In a robot's wrist, one sleeve must carry a belt shaft inside it and the swinging hand outside it. Distances run along the swing axis from the wrist's centre. The fork's cheek lies between 82 and 97 mm, with a 78 mm bore; the sleeve goes in from outside. Around it sit a roller bearing's inner ring, 60 mm bore, from 47 to 65 mm and about 71 mm across, and an oil seal for a 75 mm shaft from 70 to 80 mm. Both the seal and the bearing's outer ring are already in the hand. Inside it sit a 6204 bearing from 56 to 70 mm, a 25x50x7 oil seal from 78 mm and a 6304 bearing from 97 to 112 mm. A pulley 74 mm across begins at 120 mm. The hand loads the roller bearing with about 4 kN. We build 1,000 wrists a year.

Everything on the nose must pass the 78 mm bore and the 75 mm seal, so the diameters grow outward: 60.02 mm for the bearing ring, a 67 mm shoulder, a 75 mm land, a 77.96 mm spigot and a 98 mm flange. The ring is pressed on at the bench and kept by a snap ring in a 58.8 mm groove. A 30° cone before the land opens the seal's lip on the way in. It runs from 70.4 mm across at 66 mm to the land at 70 mm, where a 1 mm radius rounds the edge. A cone straight from the 67 mm shoulder would need 45° in the same 4 mm, and that is too steep: shaft seals need 15 to 30°, and a steeper cone can cut the lip or fold it over.

Inside, each bearing and the seal has a step of its own: 47, 50 and 52 mm. So the first bearing and the seal are each pressed to a shoulder, and the outer bearing stops against a circlip at 112 mm. The sleeve ends at 118.5 mm, 1.5 mm short of the pulley.

I turn it from C45 bar, with the flange and the three inner seats in one clamping. The land is hardened against the lip, and ground together with the spigot and the bearing seat. Four M5 screws hold the 10 mm flange.

The part in build123d (millimetres):

```python
"""Support cartridge."""

import math
from collections import namedtuple
from build123d import *

PRESS = 0.01
BELT_FLOOR = 97
BARREL_HALF = 80
CARTRIDGE_NOSE = 60
SUPPORT_SPIGOT, SUPPORT_LAND, SUPPORT_FLANGE, SUPPORT_PCD = 78, 75, 98, 89  # the sleeve's spigot, seal land, flange and screw circle
SUPPORT_AT = 47
SUPPORT_W = 18
BEARING_IN = 56
BEARING_OUT = 112
OIL_SEAL_AT = 78
OIL_SEAL_D = 50
OIL_SEAL_W = 7
CLEARANCE = {3: 3.4, 4: 4.5, 5: 5.5, 6: 6.6, 8: 9, 10: 11, 12: 13.5, 16: 17.5, 20: 22, 24: 25}


def tan(a):
    return math.tan(math.radians(a))


X = Vector(1, 0, 0)
Y = Vector(0, 1, 0)
HERE = Location()


def up(z):
    return Pos(0, 0, z)


def spin(angle):
    return Rot(0, 0, angle)


def spot(point, out, side=None):
    """A place whose z points along out and whose x points along side."""
    return Location(Plane(point, x_dir=side or (Y if abs(out.X) > 0.9 else X), z_dir=out))


def side_view(y):
    """A place to draw (x, z) outlines in, at that y; its z points to -y."""
    return spot((0, y, 0), -Y)


def circle_of(place, pcd, angles, start=0):
    """Places on a pitch circle: so many, or at those angles."""
    angles = [start + 360 * k / angles for k in range(angles)] if isinstance(angles, int) else angles
    return [place * spin(a) * Pos(pcd / 2, 0, 0) for a in angles]


def shifted(places, z):
    return [p * up(z) for p in places]


def outline(points, place=HERE):
    """A face through the points (x, y) or (x, y, corner radius)."""
    corners = []
    for before, (x, y, *radius), after in zip(points[-1:] + points[:-1], points, points[1:] + points[:1]):
        p = Vector(x, y)
        if not radius:
            corners.append([p])
            continue
        a, b = (Vector(*before[:2]) - p).normalized(), (Vector(*after[:2]) - p).normalized()
        half = math.acos(a.dot(b)) / 2
        leg = radius[0] / math.tan(half)
        corners.append([p + a * leg, p + (a + b).normalized() * (radius[0] / math.sin(half) - radius[0]), p + b * leg])
    edges = []
    for corner, following in zip(corners, corners[1:] + corners[:1]):
        if len(corner) == 3:
            edges.append(Edge.make_three_point_arc(*corner))
        if (following[0] - corner[-1]).length > 1e-6:
            edges.append(Edge.make_line(corner[-1], following[0]))
    face = Face(Wire(edges))
    return place * (face if face.normal_at().Z > 0 else -face)


def oblong(x0, x1, y0, y1, r=0):
    return [(x, y, r) if r else (x, y) for x, y in ((x0, y0), (x1, y0), (x1, y1), (x0, y1))]


def spun(points, place=HERE):
    """The outline (radius, z), revolved about z."""
    return place * Solid.revolve(outline(points, side_view(0)), 360, Axis.Z)


def cut(*solids):
    add(list(solids), mode=Mode.SUBTRACT)


def stepped(z, *steps, edge=0.5, bore=False):
    """A turned contour (radius, z) from z through steps (diameter, to z), with its outside corners chamfered."""
    way, points = -1 if bore else 1, []
    for k, (d, end) in enumerate(steps):
        rises = [way * (d - steps[i][0]) / 2 if 0 <= i < len(steps) else 9 for i in (k - 1, k + 1)]
        first, last = (min(edge, rise / 2) if d and rise > 0 else 0 for rise in rises)
        points += [(d / 2 - way * first, z), (d / 2, z + first)] if first else [(d / 2, z)]
        points += [(d / 2, end - last), (d / 2 - way * last, end)] if last else [(d / 2, end)]
        z = end
    return points


def bored(z, *steps, edge=0.5):
    return stepped(z, *steps, edge=edge, bore=True)


Round = namedtuple("Round", "outside bore", defaults=[()])


def turned(shape, place=HERE):
    inside = list(shape.bore) or [(0, shape.outside[0][1]), (0, shape.outside[-1][1])]
    return spun(list(shape.outside) + inside[::-1], place)


Drilling = namedtuple("Drilling", "place d depth tap ream length flat sink pitch", defaults=[0, 0, 0, False, 0, 0])


def clear(places, m, depth, countersunk=False):
    return [Drilling(p, CLEARANCE[m], depth + 0.5, sink=round(2.24 * m + 0.2, 1) * countersunk) for p in places]


def drill(holes):
    for flat in (True, False):
        tools = []
        for h in (h for h in holes if h.flat == flat):
            r, wide = h.d / 2, (h.tap or h.ream or h.d) / 2
            mouth = [(0, 2), (h.sink / 2, 2), (h.sink / 2, 0), (wide, wide - h.sink / 2)] if h.sink else [(0, 2), (wide, 2)]
            step = [(wide, -h.length), (r, -h.length)] if h.length else []
            tools.append(spun(mouth + step + [(r, -h.depth), (0, -h.depth - (0 if flat else r / tan(59)))], h.place))
        if tools:
            cut(*tools)


CARTRIDGE_BORE = 47 - PRESS
SEALED_END = BEARING_OUT + 6.5


def cartridge_bore(start, seats, groove_d, groove_w, end):
    """Steps (diameter, to z), and behind the last the groove of a circlip DIN 472."""
    d = seats[-1][0]
    return bored(start, *seats)[:-2] + oblong(d / 2, groove_d / 2, BEARING_OUT, BEARING_OUT + groove_w) + bored(BEARING_OUT + groove_w, (d, end))[2:]


def sealed_bore(start):
    """A bearing 6204, the oil seal and a bearing 6304 each have a step of their own."""
    seats = [(40, BEARING_IN), (CARTRIDGE_BORE, OIL_SEAL_AT), (OIL_SEAL_D, OIL_SEAL_AT + OIL_SEAL_W + 3), (52 - PRESS, BEARING_OUT)]
    return cartridge_bore(start, seats, 55, 2.15, SEALED_END)


NOSE_SEAT, NOSE_END, SNAP_GROOVE_D, SNAP_GROOVE_W, SUPPORT_OUT = CARTRIDGE_NOSE + 2 * PRESS, SUPPORT_AT - 4, 58.8, 1.6, SUPPORT_AT + SUPPORT_W
SUPPORT_NOSE = [(NOSE_SEAT / 2 - 0.5, NOSE_END)] + stepped(NOSE_END + 1, (NOSE_SEAT, SUPPORT_AT - SNAP_GROOVE_W), (SNAP_GROOVE_D, SUPPORT_AT), (NOSE_SEAT, SUPPORT_OUT),
                                                           (67, SUPPORT_OUT + 1), edge=0)
SUPPORT_BODY = stepped(SUPPORT_OUT + 4.5, (SUPPORT_LAND, BARREL_HALF + 1), (SUPPORT_SPIGOT - 0.04, BELT_FLOOR), (SUPPORT_FLANGE, BELT_FLOOR + 10), (64, SEALED_END))
# The seal's lip slides up 30 degrees, from a step beside the shoulder, and over a rounded edge on to the land.
SEAL_CONE = [(SUPPORT_LAND / 2 - 4 * tan(30), SUPPORT_OUT + 1), (*SUPPORT_BODY[1], 1)]
SUPPORT_CARTRIDGE = Round(SUPPORT_NOSE + SEAL_CONE + SUPPORT_BODY[2:], sealed_bore(NOSE_END))
SUPPORT_SCREWS = circle_of(HERE, SUPPORT_PCD, 4, 45)
SUPPORT_HOLES = clear(shifted(SUPPORT_SCREWS, BELT_FLOOR + 10), 5, 10)
shape = SUPPORT_CARTRIDGE
holes = SUPPORT_HOLES

with BuildPart() as p:
    add(turned(shape))
    drill(holes)

result = p.part
```
